Each folding arm of a crop-spraying drone swings on two separate pins, one above and one below a cable loom that crosses the joint on the hinge axis. Design that pin; the same one serves both places.

Heights are along the hinge axis from the arm's middle:

- The arm's cast aluminium ear has its outer face at 30.8 mm and solid metal inward to 17.5 mm.
- A plastic bush in the fixed fork runs from 31 to 40 mm, with a 16.06 mm bore.
- The fork's outer face is at 41.5 mm.
- Keep everything below 12 mm free for the loom.

The pin turns with the arm, by hand, through 120°. In flight the bush pushes it sideways with up to 4.6 kN. Expect rain and farm chemicals. We use 240,000 a year, eight per aircraft. It must go in from outside, after the arm is in its fork.

Since the pin enters from outside and must not reach the loom, it is a short shoulder screw. A 15.9 mm shoulder runs in the bush, and an M10 thread holds in the ear and stops at 17.5 mm. A rolled thread can't reach the shoulder, so it ends 1.5 mm short of it, and the ear needs a counterbore 10.2 mm wide and 1.7 mm deep to let the shoulder seat.

The side load acts 4.7 mm outside the ear's face, which gives 4.6 × 4.7 = 21.6 N m. The thread's core shouldn't carry that alone. The shoulder therefore seats on the ear, and about 8 kN of preload keeps that ring closed. Thread lock holds the preload. Pressure on the bush is 4,600 / (16 × 9) = 32 MPa.

An 8 mm hexagon socket, 5 mm deep, lets the pin end flush with the fork at 41.5 mm.

At 240,000 a year I cold-head the blank in 304 stainless and roll the thread, which wastes almost no metal. Passivating finishes it.

The model, in OpenSCAD:

```openscad
// Hinge pin. A flush shoulder pin, M10 with thread lock, above and below the cables, which cross the hinge on its axis.

$fn = 96;

ear_out = 30.8;
fork_out = 41.5;
pin_d = 16;
pin_tip = 17.5;
eps = 0.01;

// hexagon socket: across flats, depth
pin_key = [8, 5];
pin_r = pin_d / 2 - 0.05;
pin_profile = [
    [0, pin_tip], [4.2, pin_tip], [5, pin_tip + 0.8], [5, ear_out],
    [pin_r - 0.3, ear_out], [pin_r, ear_out + 0.5], [pin_r, fork_out - 0.5],
    [pin_r - 0.5, fork_out], [0, fork_out]
];

module hexagon(across_flats) {
    circle(r = across_flats / 2 / cos(30), $fn = 6);
}

difference() {
    rotate_extrude() polygon(pin_profile);
    translate([0, 0, fork_out - pin_key[1]])
        linear_extrude(pin_key[1] + eps) hexagon(pin_key[0]);
}
```
